- Hangs one corner of a drone's liquid tank on a landing leg and holds one end of a cross brace.
- Datum: a point on the leg's axis.
- Leg: 18 mm aluminium tube, leaning 18 degrees from upright with its foot away from the tank. It has no hole here, and must not be drilled.
- Tank: a level face with an upward M5 thread, 35.3 mm from the datum toward the tank and 12.1 mm below it.
- Brace: 14 mm tube, level and parallel to the tank's side. Its axis passes through the datum and its end is 11.5 mm from it, to the right as seen from the tank.
- Load: 102 N down at the M5 thread (a quarter of 16 kg at 2.6 times gravity).
- Fertiliser mist, rinsing.
- 6,000 a year.

The leg may not be drilled, so the bracket grips it: a split collar 24 mm high, closed by two M3 screws across a 1.4 mm slit. Collar, tank tab and brace socket point three ways, which a moulding in PA6-GF30 joins in one piece.

The tab lies level although the leg leans, so the bolt pulls square. It is 17 mm wide and 4.5 mm thick. Bare, it would see 102 x 25 / 57 = 45 MPa at the collar, too much for nylon that bears load for years. A gusset 3.2 mm thick therefore rises to 17 mm above the tab's underside. Where it starts, 8 mm from the bolt, the tab sees 14 MPa. The most is at the gusset's low edge, 11 mm from the bolt, where tab and gusset together have a section modulus of 50 mm3: 102 x 11 / 50 = 22.4 MPa, half of the bare tab's. With the full tank at rest that is 22.4 / 2.6 = 8.6 MPa.

The brace's socket reaches 25 mm from the leg's axis and holds the tube over 13.5 mm. Its mouth is 14.5 mm, so the brace enters by hand before the collars are tightened. The collar's grip under vibration is to be tested.

CAD program (build123d, mm):

```python
"""Tank bracket A. The origin is the datum; z runs up the leaning leg, and x away from the tank.
hand: the side, along y, of the brace's socket."""

from math import cos, radians, sin, tan
from build123d import *

SIDES = (1, -1)
DRAFT = 1
M3_CLEAR = 3.4
M5_CLEAR = 5.5
SKID_X = 246
SKID_Z = 17
LEG_Y = 65
LEG_D = 18
SPLAY = 18
BRACKET_AT = 206
BRACE_D = 14
TANK_Z = 200
TANK_BOLT_X = 147
BLIND_HEAD = 0.8
ADD, CUT = Mode.ADD, Mode.SUBTRACT
ON_BASE = (Align.CENTER, Align.CENTER, Align.MIN)


def polygon(points, plane=Plane.XY, r=0, grow=0):
    anticlockwise = sum(a[0] * b[1] - a[1] * b[0] for a, b in zip(points, [*points[1:], points[0]])) > 0
    with BuildSketch(plane) as sketch:
        Polygon(*(points if anticlockwise else points[::-1]), align=None)
        if grow:
            offset(amount=grow, kind=Kind.INTERSECTION)
        if r:
            fillet(sketch.vertices(), r)
    return sketch.sketch


def oblong(w, h, r=0, at=(0, 0), plane=Plane.XY):
    with BuildSketch(plane) as sketch:
        with Locations(at):
            if 2 * r >= min(w, h):
                SlotOverall(max(w, h), min(w, h), rotation=90 * (h > w))
            elif r:
                RectangleRounded(w, h, r)
            else:
                Rectangle(w, h)
    return sketch.sketch


def rod(d, a, b, mode=ADD, draft=0):
    """A round boss or hole from a to b; with draft it narrows toward b."""
    way = Vector(b) - Vector(a)
    with Locations(Plane(a, z_dir=way)):
        if draft:
            Cone(d / 2, d / 2 - way.length * tan(radians(draft)), way.length, align=ON_BASE, mode=mode)
        else:
            Cylinder(d / 2, way.length, align=ON_BASE, mode=mode)


def posts(d, places, z0, z1, mode=ADD, draft=0):
    """Upright bosses or holes from z0 to z1."""
    with Locations(*(Plane((x, y, z0), z_dir=(0, 0, z1 - z0)) for x, y in places)):
        if draft:
            Cone(d / 2, d / 2 - abs(z1 - z0) * tan(radians(draft)), abs(z1 - z0), align=ON_BASE, mode=mode)
        else:
            Cylinder(d / 2, abs(z1 - z0), align=ON_BASE, mode=mode)


def disc(d, z0, z1, mode=ADD, draft=0):
    posts(d, [(0, 0)], z0, z1, mode, draft)


def drafted(sketch, *heights, mode=ADD, draft=DRAFT):
    """Extrudes a sketch to each height, narrowing by the draft."""
    face = sketch.face()
    for height in heights:
        base = Plane(face.center(), z_dir=face.normal_at() * height)
        prism = extrude(face, abs(height), base.z_dir, mode=Mode.PRIVATE).solid()
        add(prism.draft(prism.faces().filter_by(base, reverse=True), base, draft), mode=mode)


LEG_UP = Vector(sin(radians(SPLAY)), 0, cos(radians(SPLAY)))  # the vertical, as a leg sees it
COLLAR_H, COLLAR_EAR, COLLAR_SCREW_X = 24, 5, 16.5
BRACE_L, BRACE_SOCKET = 2 * (LEG_Y - 11.5), 25


def leg_collar():
    disc(LEG_D + 7, -COLLAR_H / 2, COLLAR_H / 2)
    drafted(oblong(12, COLLAR_H - 2, 4, (COLLAR_SCREW_X - 1.5, 0), Plane.XZ), COLLAR_EAR, -COLLAR_EAR)


def leg_collar_bore(screws):
    disc(LEG_D, -COLLAR_H, COLLAR_H, CUT)
    for s in SIDES:
        disc(LEG_D + 0.8, s * COLLAR_H / 2, s * (COLLAR_H / 2 - 1.5), CUT, 25)
    extrude(oblong(20, 1.4, 0, (COLLAR_SCREW_X, 0)), COLLAR_H, both=True, mode=CUT)
    for z in screws:
        for s in SIDES:
            rod(M3_CLEAR, (COLLAR_SCREW_X, s * COLLAR_EAR, z), (COLLAR_SCREW_X, 0, z), CUT, DRAFT)


def on_leg(sx, sy, along=0):
    """A leg's own frame, so far up from the skid."""
    return Pos(sx * SKID_X, sy * LEG_Y, SKID_Z) * Rot(0, 0, 90 - 90 * sx) * Rot(0, -SPLAY, 0) * Pos(0, 0, along)


TAB_T = 4.5
TAB = on_leg(1, 0, BRACKET_AT).inverse() * Pos(TANK_BOLT_X, 0, TANK_Z + BLIND_HEAD)
BRACKET_SCREWS = (-5.5, 5.5)
hand = -1
drilled = True

side = Plane(TAB * Rot(90, 0, 0))
with BuildPart() as bracket:
    leg_collar()
    drafted(polygon([(-8, 0), (31, 0), (31, TAB_T), (-8, TAB_T)], side), 8.5, -8.5, draft=0.55)
    drafted(polygon([(8, TAB_T - 1), (27, TAB_T - 1), (22, 17), (20, 17)], side), 1.6, -1.6)
    rod(BRACE_D + 5.5, (0, 5, 0), (0, BRACE_SOCKET, 0), draft=DRAFT)
    rod(BRACE_D + 0.5, (0, BRACE_SOCKET, 0), (0, LEG_Y - BRACE_L / 2 - 0.1, 0), CUT, 0.6)
    leg_collar_bore(BRACKET_SCREWS)
    if drilled:
        rod(M5_CLEAR, TAB.position, TAB.position + LEG_UP * TAB_T, CUT)
    if hand < 0:
        mirror(about=Plane.XZ, mode=Mode.REPLACE)

result = bracket.part
```
